Please design the toothed wheel that drives a rubber track. It bolts to a hydraulic hub, and worn ones get replaced. Volume is 400 a year, and our hardening line takes only steel.

The track has a 55 mm pitch, with round steel bars 24 mm across showing in windows 36 mm wide. Wrapped on a 24-tooth wheel, the bars' centres lie on a 197 mm radius. The wheel must run in the track's middle plane, which is the datum.

The hub's flange face is 10 mm inside that plane and 162 mm in radius. Its spigot is 265 mm across, with twelve M14 threads on a 300 mm circle. Lock washers of 23 mm go under the screw heads.

Torque peaks at 8 kN m. Expect mud and stones between teeth and bars.

A ring with 24 teeth is cheap to cast with its tooth beds in place, so I sand-cast it flat in 42CrMo4 and harden it to about 370 HB for the grit.

It is 30 mm wide, which leaves 3 mm on each side in the track's window. Each bed has a 15 mm radius for a bar of 12 and opens outward at 22 degrees, so bars roll in and mud is pushed out. The faces have 2 degrees of draft. If one tooth takes all the torque, 8,000 / 0.197 = 41 kN shears a neck of about 22 × 29 mm at 65 MPa.

The web is faced to 20 mm out to a radius of 167 mm. Half of that puts the teeth in the middle plane, and the faced area clears the hub flange and the washers. The 265 mm bore centres the wheel. Twelve 15.5 mm holes take the screws; the torque asks only 4.4 kN of each.

The model, in CadQuery:

```python
"""Sprocket."""

from math import cos, pi, radians, sin, tan
import cadquery as cq

TRACK_PITCH = 55
CORD_H = 32
CORE_H, CORE_D = 45, 24
M14_CLEAR = 15.5
CAST_DRAFT = 2
TEETH, SPROCKET_HALF, SPROCKET_WEB, SPROCKET_WEB_R, WEB_STOCK = 24, 15, 10, 167, 2.5
PITCH_R = TEETH * TRACK_PITCH / (2 * pi)
CORE_R, TIP_R = PITCH_R + CORD_H - CORE_H, 212
GAP_R, FLANK = 15, 22
DRIVE_SCREWS = 12
HUB_D = 265
HUB_PCD = 300


def both_ends(points):
    """An (r, z) outline that is the same above and below z = 0, from its upper half."""
    return points + [(r, -z) for r, z in reversed(points) if z]


def rims(part, diameter):
    """The circular edges of that diameter."""
    return part.edges("%CIRCLE").filter(lambda e: abs(2 * e.radius() - diameter) < 0.01)


def polar(radius, angle):
    return radius * cos(radians(angle)), radius * sin(radians(angle))


def tooth_gap(z):
    """The bed of one track core, opened by the casting's draft at height z."""
    r = GAP_R + abs(z) * tan(radians(CAST_DRAFT))
    x, y = polar(r, 90 + FLANK)
    centre = CORE_R - CORE_D / 2 + GAP_R
    reach = TIP_R + 5 - centre - x
    mouth = y + reach * tan(radians(FLANK))
    return (
        cq.Workplane("XY", origin=(0, 0, z))
        .moveTo(centre + x, -y)
        .threePointArc((centre - r, 0), (centre + x, y))
        .lineTo(TIP_R + 5, mouth)
        .lineTo(TIP_R + 5, -mouth)
        .close()
        .val()
    )


def sprocket_casting(bore_r):
    slope, web_half = tan(radians(CAST_DRAFT)), SPROCKET_WEB + WEB_STOCK
    section = both_ends([
        (bore_r, 0),
        (bore_r + web_half * slope, web_half),
        (SPROCKET_WEB_R + 1, web_half),
        (SPROCKET_WEB_R + 6, SPROCKET_HALF),
        (CORE_R, SPROCKET_HALF),
        (TIP_R - SPROCKET_HALF * slope, SPROCKET_HALF - 4),
        (TIP_R, 0),
    ])
    part = cq.Workplane("XZ").polyline(section).close().revolve(360, (0, 0), (0, 1))
    part = rims(part, 2 * (SPROCKET_WEB_R + 6)).fillet(6)
    gap = cq.Solid.makeLoft([tooth_gap(z) for z in (-SPROCKET_HALF - 1, 0, SPROCKET_HALF + 1)], True)
    for k in range(TEETH):
        part = part.cut(cq.Workplane(obj=gap).rotate((0, 0, 0), (0, 0, 1), (k + 0.5) * 360 / TEETH))
    return part


part = sprocket_casting(HUB_D / 2 - 3)
for way in (-1, 1):
    part = part.cut(
        cq.Workplane("XY", origin=(0, 0, way * SPROCKET_WEB))
        .circle(SPROCKET_WEB_R)
        .extrude(way * (SPROCKET_HALF - SPROCKET_WEB))
    )
part = part.cut(cq.Workplane("XY").circle(HUB_D / 2).extrude(SPROCKET_HALF, both=True))
part = rims(part, HUB_D).chamfer(1)
part = part.cut(
    cq.Workplane("XY")
    .polarArray(HUB_PCD / 2, 0, 360, DRIVE_SCREWS)
    .circle(M14_CLEAR / 2)
    .extrude(SPROCKET_HALF, both=True)
)

result = part
```
